The electronics of a spraying drone sit in a round bay that is open at the top. This cover closes it, and comes off for service.

Heights are from the cover's seating plane, positions from the bay's centre.

- Seat: six M3 screws on a radius of 146 mm, 60° apart with one straight behind the centre, on 2 mm spacers.
- A soft gasket ring from 137 to 143 mm radius must be pressed down all round.
- The bay's top rim ends at 154 mm radius.
- Inside: a satellite receiver, 52 mm wide, 44 mm behind the centre, reaching 76 mm up. It must receive through the cover.
- Sun, rain, crop spray, and knocks in handling.
- 100 a year.

Satellite signals rule out metal, and knocks call for a tough plastic, so the cover is polycarbonate. For 100 a year, sheet drawn over one raised tool is far cheaper than an injection mould.

Bare polycarbonate misses the need for sun and crop spray: sunlight makes it brittle, and the solvents and wetting agents in the spray can crack it, first at the screws. After drilling, the outside, the whole flange and the holes get a metal-free, UV-blocking two-part polyurethane coat made for polycarbonate.

Drawing sheet over a raised tool wants sides that lean in. They do so by about 8° at the foot, and the shape closes in smooth curves to 120 mm, well clear of the receiver. The dome has about 1.75 times the area of its footprint, so 1.4 mm sheet would thin to about 0.8 mm on average. The cover is formed from 2 mm sheet, which leaves about 1.1 mm, and double curvature stiffens it. A crest and two cheek pads shape the outside.

The flange is drawn with the sheet's full 2 mm. It runs out to 153 mm radius, just inside the bay's rim, and the dome's foot stays within 135 mm, so the flange covers the whole gasket. Six 3.4 mm holes are drilled after trimming.

The part in build123d (millimetres):

```python
"""Dome."""

import math
from build123d import *

ARMS = 6
LEAD_IN = 0.5
DOME_SCREW_R, DOME_FLANGE_R, DOME_FLANGE_T, DOME_T = 146, 153, 2, 1.1  # 2 mm sheet, which thins to 1.1 on average over the dome
DOME_ROWS = [(-2, 135, -135, 135, 0), (20, 132, -131, 132, 0), (44, 121, -116, 126, 0), (64, 103, -97, 113, 3), (81, 83, -77, 97, 7),
             (94, 61, -55, 82, 8), (104, 40, -32, 66, 4), (113, 23, -8, 50, 1), (118, 10, 10, 37, 0)]
CREST_D, CREST = 48, ((0, -54, 74), (0, 18, 96))
CHEEK_AT, CHEEK_TILT, CHEEK_SIZE, CHEEK_BASE, CHEEK_BASE_SIZE = (105, 9, 68), 41, (38, 30), (66, 4, 10), (58, 62)  # middles and half axes
CUT = Mode.SUBTRACT
X, Y, Z = Vector(1, 0, 0), Vector(0, 1, 0), Vector(0, 0, 1)
CLEAR = {3: 3.4, 4: 4.5, 5: 5.5, 6: 6.6}
holes = []  # the hole table of the piece that was built last


def sin(a):
    return math.sin(math.radians(a))


def cos(a):
    return math.cos(math.radians(a))


def polar(r, a):
    return r * cos(a), r * sin(a)


def rod(d, a, b, mode=Mode.ADD):
    a, b = Vector(a), Vector(b)
    add(Solid.make_cylinder(d / 2, (b - a).length, Plane(a, z_dir=b - a)), mode=mode)


def block(xs, ys, zs, mode=Mode.ADD):
    spans = [sorted(s) for s in (xs, ys, zs)]
    add(Solid.make_box(*(b - a for a, b in spans), Plane([a for a, b in spans])), mode=mode)


def revolved(profile):
    return Solid.revolve(Face(Wire.make_polygon([(r, 0, z) for r, z in profile])), 360, Axis.Z)


def hole(kind, d, at, way, depth, profile, blind=False):
    """at: the mouth, or a list of mouths."""
    mouths, way = [Vector(p) for p in (at if isinstance(at, list) else [at])], Vector(way).normalized()
    add([Plane(p, z_dir=way) * revolved(profile) for p in mouths], mode=CUT)
    holes.extend(dict(kind=kind, d=d, at=p, way=way, depth=depth, blind=blind) for p in mouths)


def drilled(d, at, way, depth, kind="drill"):
    """kind: drill, flat for a flat-bottomed counterbore, or ream or bore for a seat with its lead-in."""
    mouth = [(d / 2 + LEAD_IN, 0), (d / 2, LEAD_IN)] if kind in ("ream", "bore") else [(d / 2, 0)]
    hole(kind, d, at, way, depth, [(0, 0), *mouth, (d / 2, depth), (0, depth)])


def level(points, z):
    return [(*p, z) for p in points]


ARM_ANGLES = [360 / ARMS * k for k in range(ARMS)]
BAY_ANGLES = [a + 180 / ARMS for a in ARM_ANGLES]
DOME_SCREWS = [polar(DOME_SCREW_R, a) for a in BAY_ANGLES]


def dome_skin(inset):
    """The dome's solid, or the room in it: a loft that peaks behind the middle, with a crest and a round pad on each cheek."""
    with BuildPart() as p:
        sections = []
        for k, (z, half, front, back, swell) in enumerate(DOME_ROWS):
            low, high = DOME_ROWS[max(k - 1, 0)], DOME_ROWS[min(k + 1, len(DOME_ROWS) - 1)]
            slope = math.degrees(math.atan2(low[1] - high[1], high[0] - low[0]))
            rx, ry = half - inset * cos(slope), (back - front) / 2 - inset * cos(slope)
            ring = [((rx + swell * (i % 6 == 3)) * sin(30 * i), (front + back) / 2 + ry * cos(30 * i), z - inset * sin(slope)) for i in range(12)]
            sections.append(Wire([Edge.make_spline(ring, periodic=True, parameters=list(range(13)))]))
        add(Solid.make_loft(sections))
        add(capsule(CREST_D - 2 * inset, *map(Vector, CREST)))
        for side in (-1, 1):
            cheek = Plane((side * (CHEEK_AT[0] - 0.6 * inset), CHEEK_AT[1], CHEEK_AT[2] - 0.8 * inset), x_dir=Y, z_dir=(side * cos(CHEEK_TILT), 0, sin(CHEEK_TILT)))
            base = Plane((side * CHEEK_BASE[0], *CHEEK_BASE[1:]), x_dir=Y, z_dir=Z)
            ovals = ((base, CHEEK_BASE_SIZE), (cheek, CHEEK_SIZE))
            with BuildPart() as pad:
                add(Solid.make_loft([Wire([Edge.make_ellipse(a - 0.8 * inset, b - 0.8 * inset, at)]) for at, (a, b) in ovals]))
                fillet(pad.faces().filter_by(GeomType.PLANE).sort_by(Axis.Z)[-1].edges(), 2.5 - inset)
    return p.part


def capsule(d, a, b):
    length = (b - a).length
    with BuildPart() as p:
        with BuildSketch(Plane.XZ):
            with Locations((0, length / 2)):
                SlotOverall(length + d, d, rotation=90)
            split(bisect_by=Plane.YZ)
        revolve(axis=Axis.Z)
    return Plane(a, x_dir=(b - a).cross(X) * -1, z_dir=b - a) * p.part


with BuildPart() as p:
    add(dome_skin(0))
    rod(2 * DOME_FLANGE_R, (0, 0, 0), (0, 0, DOME_FLANGE_T))
    add(dome_skin(DOME_T), mode=CUT)
    block((-200, 200), (-200, 200), (-10, 0), CUT)
    # After drilling, the outside, the whole flange and the holes are coated against sun and spray
    drilled(CLEAR[3], level(DOME_SCREWS, DOME_FLANGE_T), -Z, DOME_FLANGE_T)

result = p.part
```
